Twelve separately wound teeth form the stator ring of a servo motor, and each tooth is a 51 mm stack of this part. Radii are from the shaft axis. The ring is held by a housing bored to 80 mm and shrunk on with 0.08 mm of grip; it must hold together by itself before that. The rotor is 37.2 mm across and needs a 0.6 mm gap. Each tooth carries 41 turns of 0.87 mm wire. End caps locate by a 1.6 mm peg at radius 36.2. A 2.5 mm dowel, its tip at radius 38.4, clocks one tooth. The flux alternates at 332 Hz, and iron loss should stay well under 49 W a motor. Peak torque puts 43 N on each tooth. 5,000 motors are made a year.

At 332 Hz the sheet decides the heat. I take M270-35A, 0.35 mm thick, with bonding varnish: 142 sheets put 49.7 mm of steel into the 51 mm stack. At 8.5 million a year it has to be a stamping, one tooth with its 30° of yoke.

The tooth is 6.8 mm wide and the slot opening 2.2 mm. The yoke's inner face is straight, which suits a flat-sided coil; it leaves 4.9 mm of yoke beside the tooth's root and 3.8 mm at the joints.

One joint face has a round tongue of 0.8 mm radius, the other a socket 0.02 mm larger in radius. The tongue's centre stands 0.5 mm out, so its neck is 1.25 mm against a 1.6 mm head, and the teeth cannot pull apart.

Every sheet has the 2.6 mm dowel groove and the peg hole. One die then serves all twelve teeth, and any tooth can be the clocked one.

The part in FreeCAD (millimetres):

```python
"""Stator lamination."""

import math
import FreeCAD as App
import Part
from FreeCAD import Vector

STATOR_D = 80
TEETH = 12
SHEET_T = 0.35
STATOR_BORE, TOOTH_W, TOOTH_ROOT, YOKE_AT, TIP_T, SLOT_OPENING = 38.4, 6.8, 20.7, 35, 0.6, 2.2
TONGUE_R, TONGUE_OUT, TONGUE_PLAY, RIM_GROOVE_W, RIM_GROOVE_AT = 0.8, 0.5, 0.02, 2.6, 38.3
STATOR_GRIP = 0.08  # shrunk on and bonded; the grip lasts to a housing of 115 C, and the dowel holds beyond
PEG_AT = 36.2
PEG_HOLE = 1.6
TOOTH_ANGLE = 360 / TEETH


def polar(radius, angle):
    return radius * math.cos(math.radians(angle)), radius * math.sin(math.radians(angle))


def slope(angle):
    return math.tan(math.radians(angle))


def beside_slot(radius):
    """Where a tooth's tip ends, half the slot's opening short of the slot's middle."""
    return polar(radius, TOOTH_ANGLE / 2 - math.degrees(math.asin(SLOT_OPENING / 2 / radius)))


TOOTH_FLANK = [(YOKE_AT, YOKE_AT * slope(TOOTH_ANGLE / 2)), (YOKE_AT, TOOTH_W / 2), (TOOTH_ROOT, TOOTH_W / 2), beside_slot(STATOR_BORE / 2 + TIP_T), beside_slot(STATOR_BORE / 2)]
TONGUE_AT = (math.hypot(*TOOTH_FLANK[0]) + STATOR_D / 2) / 2


def lamination_face():
    rim, half = (STATOR_D + STATOR_GRIP) / 2, TOOTH_ANGLE / 2
    flank = [polar(rim, half), *TOOTH_FLANK]
    upper = [Vector(x, y, 0) for x, y in flank]
    lower = [Vector(x, -y, 0) for x, y in reversed(flank)]
    bore_arc = Part.Arc(upper[-1], Vector(STATOR_BORE / 2, 0, 0), lower[0]).toShape()
    rim_arc = Part.Arc(lower[-1], Vector(rim, 0, 0), upper[0]).toShape()
    edges = Part.makePolygon(upper).Edges + [bore_arc] + Part.makePolygon(lower).Edges + [rim_arc]
    return Part.Face(Part.Wire(edges))


def tongue(radius, angle):
    disc = Part.makeCylinder(radius, SHEET_T)
    turn = App.Placement(Vector(0, 0, 0), App.Rotation(Vector(0, 0, 1), angle))
    # the disc's seam points away from the part of its wall that stays
    disc.Placement = turn * App.Placement(Vector(TONGUE_AT, TONGUE_OUT, 0), App.Rotation(Vector(0, 0, 1), -90))
    return disc


sheet = lamination_face().extrude(Vector(0, 0, SHEET_T))
sheet = sheet.fuse(tongue(TONGUE_R, TOOTH_ANGLE / 2))
sheet = sheet.cut(tongue(TONGUE_R + TONGUE_PLAY, -TOOTH_ANGLE / 2))
sheet = sheet.cut(Part.makeBox(RIM_GROOVE_W, RIM_GROOVE_W, SHEET_T, Vector(RIM_GROOVE_AT, -RIM_GROOVE_W / 2, 0)))
sheet = sheet.cut(Part.makeCylinder(PEG_HOLE / 2, SHEET_T, Vector(PEG_AT, 0, 0)))

result = sheet.removeSplitter()
Part.show(result)
```
